- Job: carry the upper runs of two cable loops in a robot's waist, and follow their bends at half the turret's speed: ±82.5°, up to 87.5°/s.
- Datum: waist axis and the cable tray's floor.
- Cables: 5 mm thick, six abreast, centred at radii of 103 to 128.5 mm. Lower runs at 2.5 mm height, upper at 82.5; bends of 40 mm radius.
- At mid-travel the bends stand 177° clockwise and 132° counter-clockwise from the rear, seen from above. The upper runs lie between them, over the rear.
- The tray has a round journal of 96.5 mm radius, 5.5 mm high.
- The well's wall is at 135 mm radius. A stop lug, about 20 mm wide, reaches in to 119 mm at the rear, above 95 mm; the piece is lowered past it.
- The turret's hub turns inside the ring's top: 97.1 mm radius, as cast, down to 78.5 mm height.
- Greased; life-long rubbing. 300 a year.

The cables must push this ring round by themselves, so it has to be light and slippery. I choose acetal, injection moulded. At 300 a year only a plain two-plate mould is worthwhile, so there are no undercuts and the ring's wall has 0.7° of draft.

A ring of 97 mm radius runs on the journal with 0.5 mm of play. Its 2.5 mm wall ends 1 mm short of the innermost cable at the foot, and about 0.5 mm short at the bends. Above it a shelf spans the 309° between the bends, 0.5 mm under the upper cables. A 4 mm lip at 131.5 mm keeps the outermost cable off the well's wall.

The shelf's top stands 1 mm higher than the hub's lower edge. A plain edge would clear the hub by 0.9 mm, or 0.4 mm with the play taken up, and a sand casting of this size can stray by about 1 mm on the radius, so the hub might rub. The shelf's inner top edge therefore has a 2 mm bevel, which leaves 1.9 mm, or 1.4 mm with the play taken up. The corner behind it is still 2.6 mm thick.

At each end the shelf curves down as a horn of 36 mm radius, just inside the cables' 37.5. As the loop rolls, its bend bears on the horn and draws the ring along.

A notch, 28 mm wide from 117 mm outward, lets the shelf pass the stop lug. Its upper edges are bevelled, so the cables don't catch.

The model, in CadQuery:

```python
"""Loop carrier. A shelf under the upper runs, which falls away as a round horn inside each loop's bend; the cables draw it along by these. Greased.
z = 0 is the underside of the robot's foot, 23.5 mm below the tray's floor; the rear is at -x."""

import math
import cadquery as cq

FLEX_D = 5
FOOT_T = 20
FLOOR_Z = FOOT_T + 2  # the foot as cast, and the floor of the cable well
WELL_D = 270
TRAY_T = 1.5
TRAY_BORE = 189
TRAY_Z = FLOOR_Z + TRAY_T
LOOP_BEND = 8 * FLEX_D  # twelve thin cables roll in two loops of this radius, six abreast
LOOP_R = [103 + k * (FLEX_D + 0.1) for k in range(6)]
LOOP_Z = (TRAY_Z + FLEX_D / 2, TRAY_Z + FLEX_D / 2 + 2 * LOOP_BEND)  # their lower and upper runs
LOOP_BENDS = (177, 132)  # degrees from the rear at which the left and right loops turn at mid-travel; 83 more or less at the waist's stops
CARRIER_R, CARRIER_WALL, CARRIER_PLAY, LIP_R, LIP_H = 97, 2.5, 0.5, (131.5, 133), 4  # a ring that turns in the tray carries the upper runs
CARRIER_TOP, HORN_R, CARRIER_NOTCH = LOOP_Z[1] - FLEX_D / 2 - CARRIER_PLAY, LOOP_BEND - 4, (117, 28)  # the notch passes the stop lug on the way in
HORN_Z, CARRIER_DRAFT = CARRIER_TOP - HORN_R, 0.7
CARRIER_BEVEL = 2  # keeps the shelf's inner top edge off the turret's cast hub


def carrier_wall(radius, z):
    """A corner of the carrier's ring, which widens upward by its draft."""
    return radius + (z - TRAY_Z) * math.tan(math.radians(CARRIER_DRAFT)), z


def band(*corners, angle=360):
    return cq.Workplane("XZ").polyline(corners).close().revolve(angle, (0, 0, 0), (0, 1, 0))


def carrier_ramp(height, reach=WELL_D / 2):
    """What lies under the carrier's shelf and its two horns, so high above the horns' axes."""
    top = HORN_Z + height
    ramp = band((0, HORN_Z), (reach, HORN_Z), (reach, top), (0, top), angle=sum(LOOP_BENDS))
    ramp = ramp.rotate((0, 0, 0), (0, 0, 1), 180 - LOOP_BENDS[0])
    for hand, bend in zip((1, -1), LOOP_BENDS):
        horn = (
            cq.Workplane("YZ", origin=(TRAY_BORE / 2 - 6, 0, HORN_Z))
            .lineTo(-hand * height, 0)
            .threePointArc((-hand * height * math.sqrt(0.5), height * math.sqrt(0.5)), (0, height))
            .close()
            .extrude(reach / 2)
            .rotate((0, 0, 0), (0, 0, 1), 180 - hand * bend)
        )
        ramp = ramp.union(horn)
    return ramp


web, under, lip = CARRIER_R + CARRIER_WALL, CARRIER_TOP - CARRIER_WALL, CARRIER_TOP + LIP_H
lean = (lip - HORN_Z) * math.tan(math.radians(CARRIER_DRAFT))

edge = [(LIP_R[1] + 2 * lean, HORN_Z), (LIP_R[1] + lean, lip)]
bevel_r, bevel_z = carrier_wall(CARRIER_R, CARRIER_TOP - CARRIER_BEVEL)  # where the bevel starts, at 45 degrees
shelf = carrier_ramp(HORN_R).intersect(
    band((bevel_r + lip - bevel_z, lip), (bevel_r, bevel_z), carrier_wall(CARRIER_R, HORN_Z), *edge)
)
rim = carrier_ramp(HORN_R + LIP_H).intersect(band((LIP_R[0] + lean, lip), (LIP_R[0], HORN_Z), *edge))

hollow = carrier_ramp(HORN_R - CARRIER_WALL).cut(
    band((0, lip), (0, HORN_Z), carrier_wall(web, HORN_Z), carrier_wall(web, lip))
)


def in_corner(e):
    middle = e.positionAt(0.5)
    return middle.z > HORN_Z + 1 and math.hypot(middle.x, middle.y) < LOOP_R[0]


hollow = hollow.edges().filter(in_corner).fillet(CARRIER_WALL / 2)

ring = band(*[carrier_wall(r, z) for r, z in ((CARRIER_R, TRAY_Z), (web, TRAY_Z), (web, HORN_Z), (CARRIER_R, HORN_Z))])

half = CARRIER_NOTCH[1] / 2
flank = [(half, under - 1), (half, under + 1.5), (half + 18, lip + 0.5)]
notch = (
    cq.Workplane("YZ", origin=(-CARRIER_NOTCH[0], 0, 0))
    .polyline(flank + [(-y, z) for y, z in flank[::-1]])
    .close()
    .extrude(-30)
)

result = shelf.union(rim).cut(hollow).union(ring).cut(notch)
```
